- One electrode in a vacuum capacitor: a thin cylinder that stands between two surfaces of opposite polarity and never touches them.
- Datum: the floor of its seat, z = 0. The seat is a recess of 46.04 mm diameter, 3.5 mm deep, in a copper plate.
- Inner neighbour: a cup of 43 mm outside diameter, from z = 2 upward.
- Outer neighbour: a cylinder of 47.4 mm bore, from z = 5.5 upward.
- Above: a flat face that comes down to z = 22.
- Up to 15 kV peak to all three. Keep the field between the walls below 25 kV/mm, with 0.06 mm of sideways error, and stay at least 1.5 mm from the face above.
- As much overlap as this allows; high-frequency current flows on both faces.
- Clean high vacuum, after a furnace joint at 1020 °C.
- 2,000 a year.

The seat sets the outside at 46 mm, which leaves 0.7 mm to the outer neighbour. A wall of 0.8 mm puts the bore at 44.4 mm and makes the inner gap 0.7 mm too. With 0.06 mm of error the field is 15 / 0.64 = 23 kV/mm, inside the limit on both sides.

Oxygen-free copper carries the current and stays clean in vacuum and furnace. The cylinder is turned and bored from tube, both faces in one chucking, so that wall and gaps stay even. Rolled and seamed sheet would leave a joint in the field.

Height is 20 mm, which keeps 2 mm to the face above. The free end is a full half-round of 0.4 mm radius, because a sharp edge would concentrate the field there. The other end is cut square to stand flat on its seat for brazing.

The part in CadQuery (millimetres):

```python
"""Fixed cylinder A. An electrode cylinder; its tip is round, to keep the field low."""

import cadquery as cq

GAP = 0.7
WALL = 0.8
CYLINDER_H = 20
CUP_D = 43


def cylinder_bore(n):
    """Cylinders count from the inside: even ones are fixed, odd ones move."""
    return CUP_D + 2 * GAP + 2 * n * (GAP + WALL)


n = 0

inner, outer, shoulder = cylinder_bore(n) / 2, cylinder_bore(n) / 2 + WALL, CYLINDER_H - WALL / 2
result = (
    cq.Workplane("XZ")
    .moveTo(inner, shoulder)
    .lineTo(inner, 0)
    .lineTo(outer, 0)
    .lineTo(outer, shoulder)
    .threePointArc((inner + WALL / 2, CYLINDER_H), (inner, shoulder))
    .close()
    .revolve(360, (0, 0, 0), (0, 1, 0))
)
```
